Rear half of the housing for a 10 inch touchscreen on a serving robot. It joins the screen's half to the robot. Datum: centre of the touch glass; x right, y up, depth backward, mm.
- Front half: 296 x 205 outline, seam at depth 21, bosses for 3.5 mm screws at (±122, ±38).
- Robot: flat steel bracket at depth 42, M4 threads at (±45, -25) and (±45, 35), a 26 mm cable hole in the middle. Behind the head, bracket and neck stay within x = ±97.
- The screen and its fixings reach back to depth 17; a cable with a spare loop lies behind them.
- A sensor under the head looks forward and down past the middle of its lower edge, which must be flattened by about 2 there.
- Staff push with up to 40 N, also at the upper edge.
- The screen's half must come off without loosening this one from the robot. 3,000 a year.

Two sets of screws in opposite directions solve the order of work. This half is screwed to the bracket first, from inside, through four 4.5 mm holes. The screen's half then closes over them and is held from behind by four screws near the sides, 38 mm above and below the middle. Those can be undone with this half still in place.

It is an ABS shell with 2.5 mm walls. Its flat back lies on the steel bracket, and its sides round forward to the seam, which gives draft. Behind the screen 22 mm stay free for the cable's loop, and the cable enters through a 26 mm hole.

These outer screws sit in wells, so that their heads lie below the surface. The lower edge is cut flat by 2.2 mm over a width of 80 mm for the sensor's view.

A 40 N push at the upper edge presses the back against the bracket and pulls on the lower bracket screws. Taken about the upper pair, 67 mm below the edge and 60 mm above the lower pair, that is 45 N, about 22 N each. The shell needs no ribs for that.

The model, in CadQuery:

```python
"""Head back. z = 0 is the front of the touch glass and z points forward, so that a depth of 42 is z = -42."""

import math
import cadquery as cq

FACE = dict(half=131, front=85.5, rear=85.5, n=4.6)
HEAD_BORDER = 17
HEAD_PARTING = 21
HEAD_DEPTH = 42
HEAD_WALL = 2.5
HEAD_SCREWS = [(x, y) for x in (-122, 122) for y in (-38, 38)]
HEAD_BOLTS = [(x, y) for x in (-45, 45) for y in (-25, 35)]


def sin(degrees):
    return math.sin(math.radians(degrees))


def cos(degrees):
    return math.cos(math.radians(degrees))


def oval(half, front, rear, n, inset, z, steps=10):
    """The right half of a full-cornered oval as points from -y to +y. n: 2 is an ellipse, 5 nearly square."""
    points = []
    for k in range(-steps, steps + 1):
        length = rear if k > 0 else front
        c, s = abs(cos(90 * k / steps)), abs(sin(90 * k / steps))
        r = (c ** n + s ** n) ** (-1 / n)
        normal = cq.Vector((c * r) ** (n - 1) / half, (s * r) ** (n - 1) / length, 0).normalized()
        x, y = half * c * r - inset * normal.x, length * s * r - inset * normal.y
        points.append(cq.Vector(round(x, 9), math.copysign(y, k), z))
    return points


def knots(points):
    spacing = [0.0]
    for a, b in zip(points, points[1:]):
        spacing.append(spacing[-1] + (b - a).Length)
    return spacing


def half_ring(points, spacing):
    """A spline through the points, which leaves the middle plane squarely."""
    first, last = [(points[i + 1] - points[i]).Length / (spacing[i + 1] - spacing[i]) for i in (0, -2)]
    ways = [cq.Vector(first, 0, 0), cq.Vector(-last, 0, 0)]
    return cq.Edge.makeSpline(points, tangents=ways, parameters=spacing, scale=False)


def ring(points, spacing):
    """A closed wire from its right half."""
    right = half_ring(points, spacing)
    return cq.Wire.assembleEdges([right, right.mirror("YZ")])


def hull(rings, ruled):
    """A symmetric solid skinned through half rings: smooth, or ruled from ring to ring."""
    spacing = knots(rings[0])
    solid = cq.Solid.makeLoft([ring(points, spacing) for points in rings], ruled)
    right_side = cq.Workplane("XY").box(200, 300, 100, centered=(False, True, True))
    return cq.Workplane(obj=solid).intersect(right_side).mirror("YZ", union=True)


def round_over(steps=6, last=86):
    """Shares (across, along) of a rounded edge, from the flat face to the drafted side."""
    return [(sin(last * k / steps) / sin(last), (1 - cos(last * k / steps)) / (1 - cos(last))) for k in range(steps + 1)]


WELL_D = 8
WELL_WALL = 2


def wells(share=1.0, floor=2.5, length=25):
    """Screw wells whose floors bear on the seats. share: 1 gives their outside, 0 their bore."""
    r = WELL_D / 2 + WELL_WALL * share
    well = cq.Solid.makeCone(r, r + length * math.tan(math.radians(1.5)), length, cq.Vector(0, 0, 0), cq.Vector(0, 0, -1))
    return (
        cq.Workplane("XY", origin=(0, 0, -HEAD_PARTING - floor * (1 - share)))
        .pushPoints(HEAD_SCREWS)
        .eachpoint(lambda loc: well.moved(loc), useLocalCoordinates=True)
    )


def chin_notch(grow):
    """The flat under the head that clears the view of the chin sensor."""
    y = -FACE["front"] - HEAD_BORDER + 2.2 + grow
    wires = []
    for z, back in ((5, 1), (-HEAD_PARTING, 0), (-HEAD_DEPTH - 5, 1)):
        corners = [(-40 - grow / 3, y + back), (40 + grow / 3, y + back), (56 + grow / 3, y - 10), (-56 - grow / 3, y - 10)]
        wires.append(cq.Wire.makePolygon([cq.Vector(px, py, z) for px, py in corners], close=True))
    return cq.Workplane(obj=cq.Solid.makeLoft(wires, True))


def head_body(inset=0.0):
    """The back's half of the head: smooth where it shows, and from ring to ring on the hidden side of a wall."""
    flat = 9
    reach = HEAD_DEPTH - HEAD_PARTING + inset / 3 - inset
    rings = [
        oval(**FACE, inset=flat + (inset - HEAD_BORDER - flat) * u, z=-HEAD_DEPTH + inset + reach * v)
        for u, v in round_over()
    ]
    return hull(rings, ruled=inset > 0).cut(chin_notch(inset))


cavity = head_body(HEAD_WALL).cut(wells())
screw_holes = cq.Workplane("XY", origin=(0, 0, -HEAD_PARTING + 0.5)).pushPoints(HEAD_SCREWS).circle(4.5 / 2).extrude(-5)
bolt_holes = cq.Workplane("XY", origin=(0, 0, -HEAD_DEPTH - 0.5)).pushPoints(HEAD_BOLTS).circle(4.5 / 2).extrude(5)
cable_hole = cq.Workplane("XY", origin=(0, 0, -HEAD_DEPTH - 1)).circle(26 / 2).extrude(5)

result = (
    head_body()
    .cut(cavity)
    .cut(wells(0))
    .cut(screw_holes)
    .cut(bolt_holes)
    .cut(cable_hole)
)
```
